Two of these parts work side by side in a robot finger and pass a nut's push to the crank that bends the knuckle.
- Pivot centres: 14 mm apart.
- At the crank, a hardened 2 mm pin turns in the crank itself. The two parts must keep that pin in place and stay on its ends.
- At the nut, a bronze trunnion of 2.5 mm turns in the part. It is 1.3 mm long.
- Sideways, each part runs in a gap of 1.45 mm between the crank and the finger's side ring.
- With the finger shut, the knuckle barrel comes within 1.38 mm of the line between the pivots, about 10 mm from the crank's pivot.
- With the finger shut, a fixed 2 mm pin that crosses the knuckle lies beside the crank's pivot, on the barrel's side, 3.17 mm from centre to centre.
- Compression on each: 93 N lasting, 185 N peak.
- Dry and indoors; 1,600 a year.

A flat bar is enough here, so it is laser cut from 1.2 mm stainless 304 and only its two holes are reamed. In the 1.45 mm gap that thickness leaves 0.25 mm in all.

The crank eye is reamed to 1.99 mm and pressed on the pin. With one rod on each end, the pin can't wander and the rods can't leave the nut, so no clips are needed. The nut eye is reamed to 2.53 mm and turns freely.

The bar is 2.4 mm wide, which passes the barrel with 0.18 mm to spare. The peak gives 185 / (2.4 × 1.2) = 64 MPa, and over 14 mm it is far from buckling. The eyes have radii of 2 and 2.3 mm, which leave about 1 mm of metal round each hole, and run into the bar with 2 mm fillets. The crank eye is the smaller one because it passes the fixed pin with only 0.17 mm to spare; at 2.3 mm it would hit it.

CAD program (OpenSCAD, mm):

```openscad
// Push rod. Two are pressed on the ends of the crank pin, which keeps them on the nut's trunnions..

$fn = 96;

RUN = 0.03;
PRESS = 0.01;
LINK_PIN = 2;
PIN_SEAT = LINK_PIN - PRESS;
CRANK_BOSS = 2;
ROD_L = 14;
ROD_W = 2.4;
ROD_T = 1.2;
ROD_EYE = 2.3;
ROD_FILLET = 2;
NUT_PIN_D = 2.5;
ROD_HOLES = [[0, PIN_SEAT], [ROD_L, NUT_PIN_D + RUN]];

module rod_outline() {
    // Fillets where the web runs into the eyes
    offset(r = -ROD_FILLET) offset(delta = ROD_FILLET) {
        translate([0, -ROD_W / 2]) square([ROD_L, ROD_W]);
        circle(CRANK_BOSS);
        translate([ROD_L, 0]) circle(ROD_EYE);
    }
}

module push_rod() {
    linear_extrude(ROD_T, center = true)
        difference() {
            rod_outline();
            for (h = ROD_HOLES)
                translate([h[0], 0]) circle(d = h[1]);
        }
}

push_rod();
```
